This foot carries a small robot arm on a flat plate and lets its supply cable in at the side; 1,500 are needed a year. With the datum at the centre of the underside, the plate has four M6 threads on a 110 mm circle at 45°, 135°, 225° and 315°, and two 5 mm dowels on the same circle at 90° and 270°, standing 5 mm proud, inside a rim of 142 mm bore. At the top, 94 mm up, the first joint enters with a 78 mm spigot, 10 mm long, that has an O-ring 0.7 to 2 mm below the top face and eight radial M4 threads, 45° apart from 22.5°, 5.3 mm below that face, whose screws a 9 mm wide rubber ring covers; an M20 cable gland with a 24 mm hexagon lies along 0°, 14.5 mm up, and an earth wire needs an M4 screw inside. The arm tips the foot with up to 65 N m and twists it with 61 N m, and dust and splashes must stay out.

The piece is round apart from its holes, so it is turned from hollow 6061-T6 bar, then milled and drilled. A 128 mm foot fits inside the rim and narrows as a cone to 87 mm at the neck.

Tipping by 65 N m about the foot's edge pulls at most about 345 N on one M6. The bolts sit in 11 mm pockets sunk into the cone, with seats 9.5 mm up; 3.5 mm of wall remains between pocket and bore. The 92 mm bore leaves room for the cable's leads to turn upward, and steps in at 52 mm. That step takes the earth thread.

The top socket has countersunk holes under a shallow groove for a cover ring. Twist puts 61 / (8 × 0.039) = 196 N on each of its eight screws, and tipping up to 2 × 65 / (8 × 0.039) = 417 N along the axis: about 460 N together, where an M4 of class 4.8 yields in shear at about 1,600 N. A 36 mm spot face seats the gland and clears a socket spanner; it runs 3.5 mm past the underside, so the gland is tightened before the foot goes on the plate. A recess round the bore's lower edge holds an O-ring against the plate.

CAD program (OpenSCAD, mm):

```openscad
// Base.

$fn = 96;
FINE = 192; // facets of the large turned faces
eps = 0.01;

SHOULDER_HEIGHT = 151.9;
JOINT_GAP = 0.35;
PITCH_M4 = 0.7;
CLEARANCE_HOLE_M4 = 4.5;
CLEARANCE_HOLE_M6 = 6.6;
SUNK_HEAD_M4 = 2.2; // DIN 965: height
SUNK_UNDER = 0.2; // over the head
DRILL_POINT = 140;
LEAD_IN = 0.5;
PORT_STEP = 0.5; // the foot's neck is this much slimmer than the joint, on the radius
SOCKET_WALL = 5;
SOCKET_SHOULDER = 1.5;
RING_LIP = 0.8;
RING_THICK = 1.2;

// The large joint
radius = 44;
out = 57.5; // from the port's axis to the output end
band = 9; // width of the cover ring
socket = 10; // depth of the coupling
coupling_screw = 4;
port_r = radius - PORT_STEP;
spigot_r = radius - SOCKET_WALL;

COUPLING_SCREWS = 8; // under the cover ring
FOOT_D = 128;
FOOT_HIGH = 17;
CONE_TOP = 74;
BASE_HIGH = SHOULDER_HEIGHT - out - JOINT_GAP;
BASE_BORE = 92;
BASE_BORE_HIGH = 52;
BASE_O_RING = [94, 2];
BASE_CORD_ROOM = 1.5;
BOLT_CIRCLE = 110;
BOLT_POCKET = 11;
BOLT_SEAT = 9.5;
BOLT_ANGLE = 45;
LIP_CIRCLE = 121; // blunts each pocket's knife edge
LIP_CUT = 6;
LIP_Z = 25;
BASE_DOWEL = 5;
BASE_DOWEL_DEEP = 5.5;
GLAND_Z = 14.5;
GLAND_THREAD = 20;
GLAND_SEAT = 59.5;
GLAND_SPOT = 36;
EARTH_R = 41.8;
EARTH_TAPPED = 8.3;
PIN_PLAY = 0.05;

function unit(v) = v / norm(v);

// Points of the arc that rounds a corner.
function corner_arc(before, at, after, r, steps = 16) =
    let (
        a = unit(before - at),
        b = unit(after - at),
        half = acos(a * b) / 2,
        centre = at + unit(a + b) * r / sin(half),
        p = at + a * r / tan(half) - centre,
        q = at + b * r / tan(half) - centre,
        start = atan2(p[1], p[0]),
        sweep = sign(cross(p, q)) * (180 - 2 * half)
    )
    [for (i = [0 : steps])
        let (t = start + sweep * i / steps)
        centre + r * [cos(t), sin(t)]];

// Places the children on a bolt circle.
module ring_of(circle, count, start) {
    for (k = [0 : count - 1])
        rotate([0, 0, start + k * 360 / count])
            translate([circle / 2, 0, 0])
                children();
}

// A drilled hole from z = 0 down, with its point.
module drilled(d, deep) {
    rotate_extrude()
        polygon([
            [0, eps], [d / 2, eps], [d / 2, -deep],
            [0, -deep - d / 2 / tan(DRILL_POINT / 2)]
        ]);
}

// A blind thread from z = 0 down, with the tap drill's hole beyond it.
module tapped(d, pitch, deep) {
    core = (d - pitch) / 2;
    end = deep + 2.5 * pitch;
    rotate_extrude()
        polygon([
            [0, eps], [d / 2, eps], [d / 2, -deep], [core, -deep],
            [core, -end], [0, -end - core / tan(DRILL_POINT / 2)]
        ]);
}

module rod(d, z0, z1) {
    translate([0, 0, z0])
        cylinder(d = d, h = z1 - z0);
}

// A place on a cylinder, with its z pointing outward.
module radial(r, angle, z) {
    rotate([0, 0, angle])
        translate([r, 0, z])
            rotate([0, 90, 0])
                children();
}

// Bore, ring groove and countersunk holes of a socket whose face is z = 0.
module socket_cut() {
    hole = CLEARANCE_HOLE_M4 / 2;
    // the whole head lies under the face
    sink = coupling_screw / 2 + SUNK_HEAD_M4 + SUNK_UNDER;

    rotate_extrude($fn = FINE)
        polygon([
            [0, eps], [spigot_r + LEAD_IN, eps], [spigot_r + LEAD_IN, 0],
            [spigot_r, -LEAD_IN], [spigot_r, -socket], [0, -socket]
        ]);

    rotate_extrude($fn = FINE)
        translate([radius - RING_THICK, -RING_LIP - band])
            square([RING_THICK + 2, band]);

    // The radial screws, at the floor of the ring's groove
    for (k = [0 : COUPLING_SCREWS - 1])
        radial(radius - RING_THICK, (k + 0.5) * 360 / COUPLING_SCREWS, -RING_LIP - band / 2)
            rotate_extrude()
                polygon([
                    [0, 0.01], [sink + 0.01, 0.01], [hole, hole - sink],
                    [hole, -SOCKET_WALL], [0, -SOCKET_WALL]
                ]);
}

module base_profile() {
    neck_r = spigot_r - SOCKET_SHOULDER;
    seal_r = BASE_O_RING[0] / 2 + BASE_O_RING[1];
    foot_edge = [FOOT_D / 2, FOOT_HIGH];
    cone_end = [port_r, CONE_TOP];

    polygon(concat(
        // outside
        [[FOOT_D / 2 - LEAD_IN, 0], [FOOT_D / 2, LEAD_IN]],
        corner_arc([FOOT_D / 2, LEAD_IN], foot_edge, cone_end, 3),
        corner_arc(foot_edge, cone_end, [port_r, BASE_HIGH], 20),
        [[port_r, BASE_HIGH]],
        // inside
        [
            [neck_r, BASE_HIGH], [neck_r, BASE_BORE_HIGH],
            [BASE_BORE / 2, BASE_BORE_HIGH], [BASE_BORE / 2, BASE_CORD_ROOM],
            [seal_r, BASE_CORD_ROOM], [seal_r, 0]
        ]
    ));
}

module gland_cut() {
    rod(GLAND_THREAD, -FOOT_D / 4, eps);
    rod(GLAND_SPOT, 0, 10);
}

difference() {
    rotate_extrude($fn = FINE)
        base_profile();

    translate([0, 0, BASE_HIGH])
        socket_cut();

    ring_of(BOLT_CIRCLE, 4, BOLT_ANGLE) {
        rod(BOLT_POCKET, BOLT_SEAT, CONE_TOP);
        rod(CLEARANCE_HOLE_M6, -eps, BOLT_SEAT + eps);
    }
    ring_of(LIP_CIRCLE, 4, BOLT_ANGLE)
        rod(LIP_CUT, LIP_Z, CONE_TOP);

    ring_of(BOLT_CIRCLE, 2, BOLT_ANGLE + 45)
        rotate([180, 0, 0])
            drilled(BASE_DOWEL + PIN_PLAY, BASE_DOWEL_DEEP);

    radial(GLAND_SEAT, 0, GLAND_Z)
        gland_cut();

    translate([-EARTH_R, 0, BASE_BORE_HIGH])
        rotate([180, 0, 0])
            tapped(4, PITCH_M4, EARTH_TAPPED);
}
```
